Job: a carrier for the electrical units of a test machine, so that they can be wired on the bench and put into the cabinet in one go.

The units clip onto a standard 35 × 7.5 top-hat rail, 600 long, with screw holes at its middle and 285 to each side. Take the rail's middle as datum. Behind the plate is a sheet wall with four M5 standoffs, 12 long, at 318 left and right, 105 above and 25 below the rail's centreline. Nobody can reach behind the plate once it is in. The compartment leaves 666 in width, 125 above the datum and 130 below.

Rail and units weigh 4 kg; the tallest unit is 128 high. The units fill the rail to within 4 mm of its ends. The compartment is dry and closed. 20 a year.

With 4 kg to carry and four standoffs to rest on, a flat plate is enough: 660 × 230 × 2 mm, corners rounded to 4 mm. It passes between the compartment's walls with 3 mm to spare at each side.

The rail's screws are the awkward point, because nobody can hold a nut behind the plate. Three 5.4 mm holes take pressed-in M4 clinch nuts, whose bodies fit easily into the 12 mm behind. The four 5.5 mm holes for the standoffs lie beyond the rail's ends, so their screws stay within reach with every unit in place, and the wired plate comes out whole.

Galvanised DX51D needs no paint in a dry compartment, and its bare zinc lets the rail touch metal. Everything is cut by laser in one pass, without a fold.

CAD program (build123d, mm):

```python
"""Mounting plate. The origin lies on its back, behind the rail's middle; +y points down in the cabinet, +z toward the rail."""

from build123d import *

UP = (0, 0, 1)
BELOW = (Align.CENTER, Align.CENTER, Align.MAX)
CUT = Mode.SUBTRACT
CLEARANCE = {3: 3.4, 4: 4.5, 5: 5.5, 6: 6.6, 8: 9.0}
CLINCH = {4: (5.4, 7.9), 5: (6.4, 8.7)}


def spots(way, level, pairs):
    """Places on the face at level that looks along way; each pair gives the other two coordinates."""
    k = [abs(v) for v in way].index(1)
    return [Plane((*p[:k], level, *p[k:]), z_dir=way).location for p in pairs]


def grid(a, b, centre=(0, 0)):
    return [(centre[0] + i * a / 2, centre[1] + j * b / 2) for i in (-1, 1) for j in (-1, 1)]


THICK = 2
MOUNTING_W = 660
MOUNTING_H = 230
STANDOFFS = grid(636, 130, (0, -40))
RAIL_SCREWS = [(x, 0) for x in (-285, 0, 285)]


def drilled(places, d, depth):
    with Locations(*places):
        Cylinder(d / 2, depth, align=BELOW, mode=CUT)


def cleared(places, size, depth):
    drilled(places, CLEARANCE[size], depth)


with BuildPart() as plate:
    with BuildSketch():
        RectangleRounded(MOUNTING_W, MOUNTING_H, 4)
    extrude(amount=THICK)
    cleared(spots(UP, THICK, STANDOFFS), 5, THICK)
    drilled(spots(UP, THICK, RAIL_SCREWS), CLINCH[4][0], THICK)

result = plate.part
```
